- Closes a shallow recess in the front of a prosthetic knee's aluminium frame and hides a potted strain gauge.
- Datum: middle of the recess's upper edge, on the frame's front face; y runs down.
- Recess: 77 mm long, 25 mm wide at the top and 17 mm at the bottom, corner radius 2.2 mm, 2.2 mm deep, flat floor.
- Three 3 mm holes in the floor, at 6.5 mm either side of the middle, y 7, and on the middle, y 70. The metal there is at least 4 mm thick.
- Under the lower end the frame has a nail notch, 8 mm wide and 1.5 mm deeper than the floor. It runs 2.5 mm beyond the recess's lower edge, so that a nail can enter.
- A technician removes it by hand to reach the gauge; no tools, no visible fixings.
- Rain, knocks. 1,000 a year.

The cover must press in, hold against knocks and come out again under a fingernail. Hard TPU bends enough for that and doesn't crack, and moulding makes plate and fixings in one piece.

The plate is 2.2 mm thick, so it ends flush with the frame. Its outline is 0.1 mm inside the recess all round, and a 0.4 mm chamfer softens the outer edge.

Three pegs, 3.3 mm long, stand on the back. Their stems are 3.1 mm in 3 mm holes, and a 3.6 mm barb near the tip is squeezed to the hole's size. TPU can't bite into aluminium, so the pegs hold by friction. The tips narrow to 2.5 mm to find their way in.

Two pegs hold the wide top and one the narrow bottom. That one is beside the nail notch, so it lets go first and the plate peels upward.

The model, in build123d:

```python
"""Front cover.

The origin lies on the frame's front face, 4 mm above the middle of the recess's upper edge; y runs up, z out of the frame.
"""

import math
from build123d import *

CHANNEL_HALF = 17.1
BAY_FLOOR = 19.6
PEG_D, PEG_L, BARB_D, BARB_AT = 3, 3.3, 3.6, BAY_FLOOR - CHANNEL_HALF  # the barb, 2.5 up the peg, is squeezed in its hole and holds by friction
INSERT_AT, INSERT_L, INSERT_W, INSERT_R = 4, 77, (25, 17), 2.2  # front insert, measured down the front face
INSERT_T, INSERT_PEGS = 2.2, [(-6.5, -11), (6.5, -11), (0, -74)]
GAP = 0.2


def outline(points, radius=0):
    """A face through the points, all corners rounded."""
    face = Face(Wire.make_polygon([(*p, 0) for p in points]))
    face = face if face.normal_at().Z > 0 else Face(Wire.make_polygon([(*p, 0) for p in reversed(points)]))
    return face.fillet_2d(radius, face.vertices()) if radius else face


def half_section(outside, bore=()):
    """Half the section of a turned piece: rows of (diameter, z), or (diameter, z, radius) at the end of an arc, both lists rising."""
    bore = list(bore) or [(0, outside[0][1]), (0, outside[-1][1])]
    edges = []
    for rows in (outside, bore):
        for a, b in zip(rows, rows[1:]):
            p, q = Vector(a[0] / 2, 0, a[1]), Vector(b[0] / 2, 0, b[1])
            if len(b) == 2:
                edges.append(Edge.make_line(p, q))
            else:
                rise = b[2] - math.sqrt(b[2] ** 2 - (q - p).length ** 2 / 4)
                edges.append(Edge.make_three_point_arc(p, (p + q) / 2 + Vector(0, 1, 0).cross(q - p).normalized() * rise, q))
    edges += [Edge.make_line((a[0] / 2, 0, a[1]), (b[0] / 2, 0, b[1])) for a, b in ((outside[0], bore[0]), (outside[-1], bore[-1])) if a[:2] != b[:2]]
    return Face(Wire.combine(edges)[0])


def insert_outline(inset=0.0):
    (a, b), top, low = (w / 2 - inset for w in INSERT_W), -INSERT_AT - inset, inset - INSERT_AT - INSERT_L
    return outline([(-a, top), (-b, low), (b, low), (a, top)], INSERT_R - inset)


def peg(at, way, barbed=True):
    """A moulded peg with a lead-in. A soft one is tight in its hole and has a barb; a plain one only locates."""
    stem = [(PEG_D + 0.1, 0), (PEG_D + 0.1, BARB_AT - 0.15), (BARB_D, BARB_AT), (BARB_D, BARB_AT + 0.2)] if barbed else [(PEG_D - 0.1, 0), (PEG_D - 0.1, PEG_L - 0.5)]
    return Solid.revolve(half_section([*stem, (PEG_D - 0.5, PEG_L)]), 360, Axis.Z).moved(Plane(at, z_dir=way).location)


with BuildPart() as cover:
    extrude(insert_outline(GAP / 2), amount=-INSERT_T)
    chamfer(cover.faces().sort_by(Axis.Z)[-1].edges(), 0.4)
    add([peg((x, y, -INSERT_T), (0, 0, -1)) for x, y in INSERT_PEGS])

result = cover.part
```
